- Two of these let a fork truck lift a 370 kg robot; 600 are needed a year.
- Each takes a tine 100 wide and 45 high, pushed in from the rear by a driver who can't see the opening well.
- It lies on a flat steel floor. From the inner face of the front wall to the outer face of the rear wall is 375 mm. The rear wall will be cut to suit.
- The channels' centre lines are 370 apart. A charger stands 65 mm outboard of one of these lines.
- A tray with 62 kg of batteries rests across both. The lower it sits, the steadier the robot.
- Load: half the robot, 1.8 kN, lifted from inside by the tine.
- Everything round it is welded steel, coated afterwards.

A closed tube guides the tine on all four sides and makes a flat seat for the tray, so I saw it from standard box section and do nothing else to it. S235 welds straight to the chassis.

The size follows from the tine. A 100 x 60 x 3 tube is only 94 wide inside, too narrow. A 120 x 60 x 3 tube gives 114 x 54: 14 mm of play sideways and 9 in height. It stays 5 mm clear of the charger.

The tine bears on the upper wall near its edges, 7 mm from each side wall. Suppose only 50 mm of its length touches. Then each edge carries 18 N/mm, and 18 x 7 / 1.5 mm² is about 85 MPa in the 3 mm wall. That holds for a tine in the middle. If it goes in hard against one side wall, its other edge bears 14 mm from the opposite wall, and the stress doubles to 168 MPa. S235 yields at 235 MPa, which still leaves a factor of 1.4 for a rough lift.

The length is 375, from the front wall to flush with the rear wall's outer face, so both ends can be welded.

CAD program (OpenSCAD, mm):

```openscad
// Fork channel.

$fn = 96;

SHEET = 3;
TUB_REAR = -145;
BULKHEAD_X = -535;
BULKHEAD_T = 15;
BULKHEAD_REAR = BULKHEAD_X + BULKHEAD_T;
CHANNEL_W = 120;
CHANNEL_H = 60;

module rounded_rectangle(w, h, r) {
    offset(r = r)
        square([w - 2 * r, h - 2 * r], center = true);
}

module channel() {
    rotate([90, 0, 90])
        linear_extrude(height = TUB_REAR - BULKHEAD_REAR)
            difference() {
                rounded_rectangle(CHANNEL_W, CHANNEL_H, 2 * SHEET);
                rounded_rectangle(CHANNEL_W - 2 * SHEET, CHANNEL_H - 2 * SHEET, SHEET);
            }
}

channel();
```
